- Last wheel and output shaft, in one, of a waterproof hobby servo. Heights Z are from the servo's bottom; mm.
- Driven by a 12-tooth pinion: module 0.5, 20°, shift +0.42, centres 11, Z 25.3 to 30.6. Reduction 31:12, 0.34 N m at stall, both ways.
- The pinion carries a wheel 14.9 across, Z 30.6 to 33.4, which passes close to the shaft.
- Lower bearing: fixed plastic post, 5.6 across, tip Z 27.6.
- Upper bearing: bronze bush, bore 6, Z 33.6 to 36.1. A 6 x 1.2 O-ring sits above it in a 7.9 bore, to Z 37.45.
- Potentiometer shaft from below: 3 across, flats 2.0 apart, tip Z 31.5. No play allowed.
- Horn: standard 25-tooth spline, 5.9, Z 38.1 to 42.5, with a 2.6 tapping screw. 29 N sideways.
- Fixed stop faces 115° each side of the centred direction, from radius 5.4 outward and Z 30.6 up. Travel must end at 100°.
- Up to 60 °C, wet above the ring.
- 200,000 a year.

Acetal slides well on bronze and on the post, and moulds wheel, shaft and spline in one piece. The teeth carry 0.34 / 0.00775 = 44 N over a 5 mm face, an estimated 33 MPa at the root. That is about half of acetal's strength at room temperature, but nearly three quarters at 60 °C, where some 45 MPa is left. The wheel is shifted +0.12, which thickens its roots.

A ring groove from below leaves a 1.5 mm web and a 1.3 mm rim, so no thick section sinks and pulls the teeth out of round.

The journal is 5.95 mm, because warm acetal outgrows bronze. The lower bore is 5.66 mm. The potentiometer's socket is 1.96 mm across its flats, tight enough to remove play.

The lug spans 30°, so it meets the stops at 115 - 15 = 100°. The horn's screw hole is 8 mm deep and blind, which keeps water out of the gearbox. The mould parts at the wheel's underside, so no parting line crosses the journal or the sealing surface.

The part in FreeCAD (millimetres):

```python
"""Output gear."""

import FreeCAD as App
import Part
from FreeCAD import Vector
from math import acos, atan, atan2, cos, hypot, pi, radians, sin, sqrt, tan

CORE_DRAFT = 0.6
LEAD_IN = 0.3
SHAFT_GLAND_H = 1.35
STAGE_4 = (0.5, 12, 31, 0.42, 0.12, 0.07)
PRESSURE_ANGLE = 20
WHEEL_DEPTH = 2.35
FACE_1, FACE_2, FACE_3, FACE_4 = 1, 1.5, 2.8, 5
WHEEL_GAP, END_PLAY, HUB_RISE = 0.3, 0.1, 0.1  # the gap between wheels outlasts the end play of both
POST_PLAY = 0.06
WHEEL_1_Z = 22.2
WHEEL_2_Z = WHEEL_1_Z + FACE_1 + WHEEL_GAP
WHEEL_4_Z = WHEEL_2_Z + FACE_2 + WHEEL_GAP
WHEEL_3_Z = WHEEL_4_Z + FACE_4 + WHEEL_GAP
TRAIN_TOP = WHEEL_3_Z + FACE_3 + HUB_RISE
WEB = 1.5  # left above the ring groove
SPLINE_TEETH, SPLINE_D, SPLINE_ROOT, SPLINE_Z, SHAFT_TOP = 25, 5.9, 5.4, 38.1, 42.5
HORN_PILOT, HORN_DEPTH = 2.1, 8
COLLAR_D, HUB_D, RIM_D = 6.7, 8, 11.6
LUG_R, LUG_ANGLE, LUG_H = (4.8, 7), 30, 2
BUSH_BORE = 6
BUSH_L = 2.5
BUSH_Z = TRAIN_TOP + END_PLAY
JOURNAL_PLAY = 0.05  # warm acetal outgrows the bronze
JOURNAL_D = BUSH_BORE - JOURNAL_PLAY
POST_D = 5.6
POST_TOP = 27.6
POT_SHAFT, POT_FLATS, POT_SHAFT_TOP, POT_GRIP = 3, 2, 31.5, 0.04  # the gear's socket is tight across the flats


def lean(height, angle):
    """What a drafted wall loses over that height."""
    return height * tan(radians(angle))


def polar(radius, angle, z):
    return Vector(radius * cos(angle), radius * sin(angle), z)


def arc(start, middle, end):
    return Part.Arc(start, middle, end).toShape()


def line(start, end):
    return Part.LineSegment(start, end).toShape()


def raised(wire, height):
    return Part.Face(wire).extrude(Vector(0, 0, height))


def sector(z, radii, angle):
    """Part of a ring about the upright axis, centred on the -X side."""
    inner, outer = [[polar(r, pi + k * radians(angle) / 2, z) for k in (-1, 0, 1)] for r in radii]
    return Part.Wire([arc(*inner), line(inner[2], outer[2]), arc(*reversed(outer)), line(outer[0], inner[0])])


def turned(points):
    """A half section (radius, z) revolved about the upright axis."""
    section = [Vector(r, 0, z) for r, z in points]
    return Part.Face(Part.makePolygon(section + section[:1])).revolve(Vector(0, 0, 0), Vector(0, 0, 1), 360)


def double_flat(z, diameter, across):
    r, x = diameter / 2, across / 2
    y = sqrt(r**2 - x**2)
    a, b, c, d = Vector(x, -y, z), Vector(x, y, z), Vector(-x, y, z), Vector(-x, -y, z)
    return Part.Wire([line(a, b), arc(b, Vector(0, r, z), c), line(c, d), arc(d, Vector(0, -r, z), a)])


def tip_radius(module, count, shift):
    return module * (count / 2 + 1 + shift)


def teeth(z, module, count, shift, depth, thinning=0):
    """An involute gear with round roots; one tooth is centred on +X."""
    alpha = radians(PRESSURE_ANGLE)
    base, tip = module * count / 2 * cos(alpha), tip_radius(module, count, shift)
    root, form = tip - depth * module, tip - 2.05 * module
    start = max(base, form)

    def half_angle(r):
        roll = acos(min(base / r, 1))
        return (pi / 2 + 2 * shift * tan(alpha) - thinning) / count + tan(alpha) - alpha - tan(roll) + roll

    radii = [start + (tip - start) * (k / 4) ** 1.5 for k in range(5)]
    foot, land, pitch = half_angle(start), half_angle(tip), 2 * pi / count

    def flank(middle, side):
        """One side of a tooth, from the root up."""
        involute = Part.BSplineCurve()
        involute.interpolate([polar(r, middle + side * half_angle(r), z) for r in radii])
        if form < start:
            return [line(polar(form, middle + side * foot, z), polar(start, middle + side * foot, z)), involute.toShape()]
        return [involute.toShape()]

    edges = []
    for middle in (k * pitch for k in range(count)):
        edges += flank(middle, -1)
        edges.append(arc(polar(tip, middle - land, z), polar(tip, middle, z), polar(tip, middle + land, z)))
        edges += flank(middle, 1)[::-1]
        edges.append(arc(polar(form, middle + foot, z), polar(root, middle + pitch / 2, z), polar(form, middle + pitch - foot, z)))
    return Part.Wire(edges)


def wheel_teeth(z, stage):
    """The backlash comes off the wheel."""
    module, _, count, _, shift, backlash = stage
    return teeth(z, module, count, shift, WHEEL_DEPTH, backlash)


wheel_top, thrust = WHEEL_4_Z + FACE_4, POST_TOP + END_PLAY
swell = lean((SHAFT_TOP - SPLINE_Z) / 2, CORE_DRAFT)
crest = SPLINE_D / 2 + swell


def spline_outline(z, inset):
    """The spline's outline at height z, its flanks moved in by inset."""
    quarter, flank = pi / 2 / SPLINE_TEETH, (SPLINE_D + SPLINE_ROOT) / 4 + swell
    valley = SPLINE_ROOT / 2 + swell
    x, y = flank * cos(quarter), flank * sin(quarter)
    # the corner between crest and valley moves square to the flank
    normal = quarter + atan((crest - x) / y) + atan((x - valley) / y)
    x, y = x - inset * cos(normal), y - inset * sin(normal)
    corner, half = hypot(x, y), atan2(y, x)
    edges = []
    for k in range(0, 4 * SPLINE_TEETH, 4):
        middle, following = k * quarter, (k + 4) * quarter
        edges.append(arc(polar(corner, middle - half, z), polar(crest - inset, middle, z), polar(corner, middle + half, z)))
        edges.append(arc(polar(corner, middle + half, z), polar(valley - inset, middle + 2 * quarter, z), polar(corner, following - half, z)))
    return Part.Wire(edges)


# Wheel, collar, journal and stop lug
gear = raised(wheel_teeth(WHEEL_4_Z, STAGE_4), FACE_4)
shaft = turned([(0, wheel_top), (COLLAR_D / 2, wheel_top), (COLLAR_D / 2 - lean(TRAIN_TOP - wheel_top, CORE_DRAFT), TRAIN_TOP), (JOURNAL_D / 2, TRAIN_TOP),
                (JOURNAL_D / 2, BUSH_Z + BUSH_L + SHAFT_GLAND_H / 2), (crest, SPLINE_Z), (0, SPLINE_Z)])
lug = raised(sector(wheel_top, LUG_R, LUG_ANGLE), LUG_H)
gear = gear.fuse(shaft).fuse(lug).removeSplitter()

# Spline
spline = Part.makeLoft([spline_outline(SPLINE_Z, 0), spline_outline(SHAFT_TOP, lean(SHAFT_TOP - SPLINE_Z, CORE_DRAFT))], True, True)
r = SPLINE_ROOT / 2 - 0.1
spline = spline.cut(turned([(r, SHAFT_TOP), (r + 0.5, SHAFT_TOP - 0.5), (r + 0.5, SHAFT_TOP)]))
gear = gear.fuse(spline).removeSplitter()
floor = SHAFT_TOP - HORN_DEPTH
gear = gear.cut(turned([(0, floor), (HORN_PILOT / 2 - 0.04, floor), (HORN_PILOT / 2 + 0.04, SHAFT_TOP - LEAD_IN), (HORN_PILOT / 2 + LEAD_IN, SHAFT_TOP), (0, SHAFT_TOP)]))

# Coring, the bore that runs on the fixed post, and the potentiometer's socket
web_z, bore = wheel_top - WEB, (POST_D + POST_PLAY) / 2
gear = gear.cut(turned([(HUB_D / 2, WHEEL_4_Z), (RIM_D / 2, WHEEL_4_Z), (RIM_D / 2 - 0.05, web_z - 0.3), (RIM_D / 2 - 0.35, web_z),
                        (HUB_D / 2 + 0.35, web_z), (HUB_D / 2 + 0.05, web_z - 0.3)]))
gear = gear.cut(turned([(0, WHEEL_4_Z), (bore + LEAD_IN, WHEEL_4_Z), (bore, WHEEL_4_Z + LEAD_IN), (bore, thrust), (0, thrust)]))
socket = (POT_SHAFT + 0.1, POT_FLATS - POT_GRIP)
gear = gear.cut(raised(double_flat(thrust, *socket), POT_SHAFT_TOP + 0.3 - thrust))
gear = gear.cut(Part.makeLoft([double_flat(thrust, *(size + 2 * LEAD_IN for size in socket)), double_flat(thrust + LEAD_IN, *socket)], True, True))

result = gear.removeSplitter()
Part.show(result)
```
